Your part closes the front of a small control box and fixes the box to a steel spine.

Take the middle of the seam as datum: x across, y up, z back, so you lie on the minus side. The case is 62 x 128 mm outside with 6 mm corners. It offers four round bosses, just under 5 mm across, at (±23.5, ±56), with end faces at z = 8 and cored for 2.2 x 9.5 mm tapping screws.

The spine is a 10 mm tube along y at x = 0, z = -18. Two clamps pull it toward you at y = ±45, with 2.2 mm screws at x = ±9. They need your faces to stop at z = -17.5 so that a gap remains.

A loudspeaker, 29 mm across and 5 mm deep, sits at y = 20 facing forward. Behind it the battery well reaches z = 1.8. The box weighs about 0.14 kg with cells, and takes a thumb's push when the switch is used. Indoors, 20,000 a year.

The lid is a shallow ABS tray, 10 mm deep with a 1.2 mm wall. Its face at z = -10 stays 3 mm clear of the spine, and its floor leaves 5.6 mm between speaker and battery well for leads.

Two saddles stand on the outside at y = ±45. Each is a pair of screw bosses joined by a rib and hollowed to the spine's 10 mm. They end at z = -17.5, half a millimetre short of the spine's axis, so the clamps tighten on the tube before they meet the lid. Saddles 90 mm apart keep the box from rocking.

The case bosses end well behind the seam. Four towers reach back to them, with the screw heads sunk inside, so a 9.5 mm screw is enough. A 5.2 mm recess in each tower slips over its boss and locates the lid.

The speaker lies in a 3 mm high ring. The ring's rounded root centres it, and the gap above takes glue. Eighteen 2.4 mm holes let the sound out.

The part in CadQuery (millimetres):

```python
"""Box lid. It carries the speaker, and two saddles that lie against the spine."""

import math
import cadquery as cq

DRAFT = 1
PLAY = 0.2
SCREW_PILOT = 1.8
SCREW_CLEAR = 2.4
SCREW_BOSS = 5
POLE_D = 10
BOX_W = 62
BOX_L = 128
BOX_R = 6
BOX_WALL = 1.2
LID_H = 10
BOX_Y = 18
BOX_EDGE_R, BOX_CORNER_R = 2, BOX_WALL / 2  # round the floor's outer edge; at the roots of towers, speaker ring and saddles
BOX_SCREWS, BOX_JOINT_Z, WELL_D = [(x, y) for x in (-23.5, 23.5) for y in (-56, 56)], 8, 5.4
SADDLES, CLAMP_SCREWS, CLAMP_GAP = (-45, 45), 18, 1
SPEAKER_D = 29
SPEAKER_Y = 20
GRILLE_HOLE = 2.4
SPEAKER_SEAT = SPEAKER_D + PLAY + 2 * BOX_CORNER_R  # its rounded root centres the speaker, and the gap above takes the glue


def pegs(places, d, z0, z1, draft=0):
    """Rounds along z that have the diameter d at z0."""
    if not draft:
        return cq.Workplane("XY", origin=(0, 0, z0)).pushPoints(places).circle(d / 2).extrude(z1 - z0)
    height = abs(z1 - z0)
    cone = cq.Solid.makeCone(
        d / 2,
        d / 2 - height * math.tan(math.radians(draft)),
        height,
        cq.Vector(0, 0, z0),
        cq.Vector(0, 0, math.copysign(1, z1 - z0)),
    )
    return cq.Workplane("XY").pushPoints(places).eachpoint(lambda loc: cone.moved(loc))


def box_body(height, inset):
    """A drafted body whose far end is rounded all along its edge."""
    outline = cq.Sketch().rect(BOX_W - 2 * inset, BOX_L - 2 * inset).vertices().fillet(BOX_R - inset)
    return (
        cq.Workplane("XY")
        .placeSketch(outline)
        .extrude(height - math.copysign(inset, height), taper=DRAFT)
        .faces("<Z")
        .edges()
        .fillet(BOX_EDGE_R - inset)
    )


CLAMP_SCREW_PLACES = [(x, y) for y in SADDLES for x in (-CLAMP_SCREWS / 2, CLAMP_SCREWS / 2)]
SADDLE_Z = CLAMP_GAP / 2 - BOX_Y

floor = BOX_WALL - LID_H

# shell with the screw towers
lid = box_body(-LID_H, 0).cut(box_body(-LID_H, BOX_WALL))
lid = lid.union(pegs(BOX_SCREWS, WELL_D + 2.8, floor, BOX_JOINT_Z + 1, DRAFT / 2))

# saddles
ribs = (
    cq.Workplane("XY", origin=(0, 0, -LID_H))
    .pushPoints([(0, y) for y in SADDLES])
    .rect(CLAMP_SCREWS, BOX_WALL)
    .extrude(SADDLE_Z + 1 + LID_H, taper=DRAFT / 2)
)
lid = (
    lid.union(pegs(CLAMP_SCREW_PLACES, SCREW_BOSS + 0.3, -LID_H, SADDLE_Z, DRAFT))
    .union(ribs)
    .edges(cq.selectors.BoxSelector((-15, -50, -LID_H - 0.01), (15, 50, -LID_H + 0.01)))
    .fillet(BOX_CORNER_R)
)

# speaker ring, rounded at its root together with the towers
lid = (
    lid.union(pegs([(0, SPEAKER_Y)], SPEAKER_SEAT + 2 * BOX_WALL, floor, floor + 3))
    .edges(cq.selectors.BoxSelector((-25, -57, floor - 0.01), (25, 57, floor + 0.01)))
    .fillet(BOX_CORNER_R)
)
seat = pegs([(0, SPEAKER_Y)], SPEAKER_SEAT, floor, floor + 3).faces("<Z").edges().fillet(BOX_CORNER_R)
lead_in = pegs([(0, SPEAKER_Y)], SPEAKER_SEAT + 0.8, floor + 3, floor + 2.4, 45)
lid = lid.cut(seat).cut(lead_in)

# box screws
lid = (
    lid.cut(pegs(BOX_SCREWS, WELL_D + 0.4, -LID_H, BOX_JOINT_Z - BOX_WALL, DRAFT / 2))
    .cut(pegs(BOX_SCREWS, SCREW_CLEAR, 0, BOX_JOINT_Z))
    .cut(pegs(BOX_SCREWS, SCREW_BOSS + PLAY, BOX_JOINT_Z, BOX_JOINT_Z + 1))
)

# cored holes for tapping screws, and the pole
pole = cq.Workplane("XZ", origin=(0, 0, -BOX_Y)).circle(POLE_D / 2).extrude(BOX_L, both=True)
lid = lid.cut(pegs(CLAMP_SCREW_PLACES, SCREW_PILOT, SADDLE_Z, -LID_H, DRAFT / 2)).cut(pole)

# grille
for r, count in ((5.5, 6), (10.5, 12)):
    lid = lid.cut(
        cq.Workplane("XY", origin=(0, SPEAKER_Y, floor))
        .polarArray(r, 0, 360, count)
        .circle(GRILLE_HOLE / 2)
        .extrude(-BOX_WALL)
    )

result = lid
```
